- Task: take the drive from a motor pinion, slow it 3 to 1, and pass it on to a second wheel in a higher plane.
- Datum: the rear plate's front face, z = 0, on a fixed steel pin of 1.0 mm.
- Motor pinion: 9 teeth, module 0.25, 20 degrees, profile shift +0.4; axis 4.5 mm away, z = 0.1 to 1.5.
- Wheel to be driven: 27 teeth, shift -0.4, teeth thinned by 0.05 mm; axis 4.5 mm away, z = 2.8 to 4.0.
- A middle plate lies at z = 1.7 to 2.5 over part of the gear, but is cut away round the pin. Screw heads stand up to z = 0.1.
- Output torque 3.2 N mm, about 10,000 rpm, greased, two minutes in twenty at most.
- 100,000 pieces a year.

Two meshes in two planes on one pin call for a wheel and a pinion that cannot slip on each other. I make them in one piece. The pinion runs right down to the wheel, where a hob would have no run-out, so the gear is metal injection moulded in 42CrMo4 with the teeth along the pull, then hardened.

The wheel has 27 teeth and is 1.2 mm thick, at z = 0.3 to 1.5, clear of the screw heads by 0.2 mm, and still by 0.1 mm when the hub touches the rear plate. Its shift of -0.4 balances the motor pinion's +0.4 at the standard 4.5 mm centres. The 9-tooth pinion gets +0.4 in turn, which thickens its roots and reduces undercut. It reaches z = 4.0 and so covers the driven wheel's full face.

Smooth 5 mm faces touch the plates instead of the teeth: a hub 0.2 mm high behind and a ring 0.1 mm high in front, each with 0.1 mm of room. The 1.05 mm bore turns freely on the pin.

The model, in FreeCAD:

```python
"""First gear. Runs between the rear plate and, on its ring, the middle plate.

Here z = 0 is the hub's rear face, 0.1 mm in front of the rear plate's front face.
"""

import FreeCAD as App
import Part
from FreeCAD import Vector
from math import acos, cos, degrees, pi, radians, sin, tan

FIT = 0.05
PLAY = 0.1
MODULE, PINION_Z, WHEEL_Z, SHIFT, BACKLASH = 0.25, 9, 27, 0.4, 0.05  # 3 : 1 a stage
WHEEL_T = 1.2
HUB_D, HUB_L = 5, 0.2  # the gears' smooth thrust faces
PLATE_T = 0.8
MIDDLE_AT = 2.5
GEAR_PIN_D = 1
PIN_ANGLES = (30, -30)
MESH = [PIN_ANGLES[0] - 120 * k for k in range(3)]  # each pinion turns a tooth to its wheel
GAP = 180 + 180 / WHEEL_Z  # and the wheel a gap to it
GEAR_AT = [PLATE_T + PLAY, MIDDLE_AT + PLATE_T + PLAY]
Z = Vector(0, 0, 1)


def teeth(count, shift, backlash=0):
    """A 20 degree involute gear with a tooth on +x."""
    pitch_r, pressure = MODULE * count / 2, radians(20)
    base_r, root_r, tip_r = pitch_r * cos(pressure), pitch_r + MODULE * (shift - 1.25), pitch_r + MODULE * (shift + 1)
    half = (MODULE * (pi / 2 + 2 * shift * tan(pressure)) - backlash) / (2 * pitch_r) + tan(pressure) - pressure
    radii = [base_r + (tip_r - base_r) * k / 4 for k in range(5)]
    flank = []
    for r in radii:
        a = acos(base_r / r)
        angle = tan(a) - a - half
        flank.append(Vector(r * cos(angle), r * sin(angle), 0))
    other = [Vector(p.x, -p.y, 0) for p in reversed(flank)]

    # below the base circle the flanks run straight in to the root
    root = Vector(root_r * cos(half), -root_r * sin(half), 0)
    other_root = Vector(root.x, -root.y, 0)
    tip = Vector(tip_r, 0, 0)
    gap = Vector(root_r * cos(pi / count), root_r * sin(pi / count), 0)
    next_root = App.Rotation(Z, 360 / count).multVec(root)

    edges = []
    for k in range(count):
        turn = App.Rotation(Z, 360 * k / count).multVec
        for points in (flank, other):
            points = [turn(p) for p in points]
            curve = Part.BSplineCurve()
            curve.interpolate(points)
            if len(edges) % 6 == 0:
                edges.append(Part.LineSegment(turn(root), points[0]).toShape())
                edges.append(curve.toShape())
                edges.append(Part.Arc(points[-1], turn(tip), turn(other[0])).toShape())
            else:
                edges.append(curve.toShape())
                edges.append(Part.LineSegment(points[-1], turn(other_root)).toShape())
                edges.append(Part.Arc(turn(other_root), turn(gap), turn(next_root)).toShape())
    return Part.Face(Part.Wire(edges))


length = GEAR_AT[1] + HUB_L + WHEEL_T - GEAR_AT[0]

hub = Part.makeCylinder(HUB_D / 2, HUB_L)

wheel = teeth(WHEEL_Z, -SHIFT, BACKLASH).extrude(Vector(0, 0, WHEEL_T))
wheel.rotate(Vector(0, 0, 0), Z, MESH[0] - MESH[1] + GAP)
wheel.translate(Vector(0, 0, HUB_L))

ring = Part.makeCylinder(HUB_D / 2, PLAY, Vector(0, 0, HUB_L + WHEEL_T))

pinion = teeth(PINION_Z, SHIFT).extrude(Vector(0, 0, length - HUB_L - WHEEL_T))
pinion.translate(Vector(0, 0, HUB_L + WHEEL_T))

hole = Part.makeCylinder((GEAR_PIN_D + FIT) / 2, length + 2, Vector(0, 0, -1))

gear = hub.multiFuse([wheel, ring, pinion]).cut(hole)

result = gear.removeSplitter()
Part.show(result)
```
